At the rear of a plug, a moving jaw presses round cord of 14 to 18.3 mm, or of 8.3 to 14 mm on a 4 mm liner, against a fixed saddle and holds it against a 133 N pull. Taking the cord's axis as datum, the saddle's seat has a 9.25 mm radius and its bottom lies 8.5 mm to one side; its flat face lies 1.5 mm to that same side, with pilots for two 3.5 × 22 mm thread-forming screws (6.5 mm heads) 27 mm apart, and two cheeks 37.4 mm apart guide the jaw. It has 10 mm of length along the cord, must stay within 30 mm of the axis on the thickest cord, and is needed 200,000 times a year.

Moulded nylon suits a part that bends a little, insulates and slides between plastic cheeks. The jaw is 37 mm wide, which leaves 0.2 mm a side.

Its seat is 3 mm deep, so with the jaw shut on the saddle the opening is 10 mm. Two pockets hollow it out toward the cord and leave three walls, 1.8 mm thick, that press into the jacket as ribs. The seat's mouths are bevelled, so a bent cord meets no sharp edge.

The screws pass ears 8 mm thick, with their heads in 7 mm counterbores. That leaves 14 mm of screw in the saddle when shut, and 5.7 mm at 18.3 mm of opening.

The back is a round set 3 mm toward the saddle. It stands 19 mm from the axis when shut and 27.3 mm on 18.3 mm cord. Everything draws along the screws.

CAD program (FreeCAD, mm):

```python
"""Cord jaw. Hollow toward the cord, which its three walls grip as ribs. Both screws pass it and draw it toward the saddle."""

import math

import FreeCAD as App
import Part
from FreeCAD import Vector

DRAFT, FINE_DRAFT = 1, 0.6
PLAY = 0.2
WALL = 1.8
ROOT_R = 0.6
REAR_Z = -58
REAR_T = 2.5
GRIP_D, GRIP_BEVEL, GRIP_SCREWS, GRIP_SHUT = 44, 2, 27, 10
JAW_X = -1.5
JAW_W = 37
JAW_H = 10
JAW_SETBACK = 3
JAW_EAR = 8
COUNTERBORE = 7
GRIP_Z = REAR_Z - PLAY - JAW_H / 2
SEAT_R = 9.25
SEAT_BEVEL = 0.6
POCKET_W = 17
POCKET_H = (JAW_H - 3 * WALL) / 2
SADDLE_X = -8.5
SCREW_D = 3.5
CLEARANCE = 0.4


def seam_to_front(shape):
    """Half a turn about Z, which keeps the seam of a round out of the jaw's faces."""
    return shape.rotated(Vector(0, 0, 0), Vector(0, 0, 1), 180)


def grip_outline():
    """The bevelled round that jaw, saddle and cheeks share, about the clamp screws' level."""
    draft = math.radians(DRAFT)
    top = REAR_Z - GRIP_Z
    bottom = top - JAW_H - PLAY
    bottom_r = GRIP_D / 2 - (JAW_H + PLAY) * math.tan(draft)
    bevel_r = bottom_r + GRIP_BEVEL * math.sin(draft)
    bevel_h = GRIP_BEVEL * math.cos(draft)
    bevel = Part.makeCone(
        bottom_r - GRIP_BEVEL, bevel_r, bevel_h, Vector(0, 0, bottom)
    )
    body = Part.makeCone(
        bevel_r, GRIP_D / 2, top - bottom - bevel_h, Vector(0, 0, bottom + bevel_h)
    )
    return seam_to_front(bevel.fuse(body))


def cord_seat():
    """The jaw's. Its mouths are bevelled, so that a cord that is bent meets no sharp edge."""
    mouth = JAW_H / 2 - SEAT_BEVEL
    seat = Part.makeCylinder(SEAT_R, 2 * mouth, Vector(0, 0, -mouth))
    lower = Part.makeCone(SEAT_R + WALL, SEAT_R, WALL, Vector(0, 0, -mouth - WALL))
    upper = Part.makeCone(SEAT_R, SEAT_R + WALL, WALL, Vector(0, 0, mouth))
    return seam_to_front(seat.multiFuse([lower, upper])).translated(
        Vector(SADDLE_X + GRIP_SHUT - SEAT_R, 0, 0)
    )


def rounded_rectangle(x, width, height, radius):
    """A wire across the X axis."""
    y = width / 2 - radius
    z = height / 2 - radius
    corners = []
    for cy, cz, start in ((y, z, 0), (-y, z, 90), (-y, -z, 180), (y, -z, 270)):
        angles = [math.radians(start + step) for step in (0, 45, 90)]
        corners.append(
            [
                Vector(x, cy + radius * math.cos(a), cz + radius * math.sin(a))
                for a in angles
            ]
        )
    edges = []
    for i, corner in enumerate(corners):
        following = corners[(i + 1) % 4]
        edges.append(Part.Arc(*corner).toShape())
        edges.append(Part.LineSegment(corner[2], following[0]).toShape())
    return Part.Wire(edges)


def drafted_block(width, height, radius):
    """A rounded rectangle that narrows from the jaw's front to its rear."""
    length = GRIP_D / 2
    inset = length * math.tan(math.radians(FINE_DRAFT))
    front = rounded_rectangle(JAW_X, width, height, radius)
    rear = rounded_rectangle(
        JAW_X + length, width - 2 * inset, height - 2 * inset, radius - inset
    )
    return Part.makeLoft([front, rear], True, True)


def jaw_pockets():
    pitch = POCKET_H + WALL
    pocket = drafted_block(POCKET_W, POCKET_H, ROOT_R)
    bound = seam_to_front(
        Part.makeCylinder(GRIP_D / 2 - REAR_T, JAW_H, Vector(0, 0, -JAW_H / 2))
    ).translated(Vector(-JAW_SETBACK, 0, 0))
    return (
        pocket.translated(Vector(0, 0, -pitch / 2))
        .fuse(pocket.translated(Vector(0, 0, pitch / 2)))
        .common(bound)
    )


def screw_bore():
    """Clearance toward the cord, counterbore toward the rear; both widen outward."""
    slope = math.tan(math.radians(FINE_DRAFT))
    bore_r = (SCREW_D + CLEARANCE) / 2
    head_r = COUNTERBORE / 2
    bore = Part.makeCone(
        bore_r + JAW_EAR * slope,
        bore_r,
        JAW_EAR,
        Vector(JAW_X, 0, 0),
        Vector(1, 0, 0),
    )
    head = Part.makeCone(
        head_r,
        head_r + GRIP_D / 2 * slope,
        GRIP_D / 2,
        Vector(JAW_X + JAW_EAR, 0, 0),
        Vector(1, 0, 0),
    )
    return bore.fuse(head)


result = (
    drafted_block(JAW_W, JAW_H, WALL)
    .common(grip_outline().translated(Vector(-JAW_SETBACK, 0, 0)))
    .cut(cord_seat())
    .cut(jaw_pockets())
    .cut(screw_bore().translated(Vector(0, -GRIP_SCREWS / 2, 0)))
    .cut(screw_bore().translated(Vector(0, GRIP_SCREWS / 2, 0)))
)
Part.show(result)
```
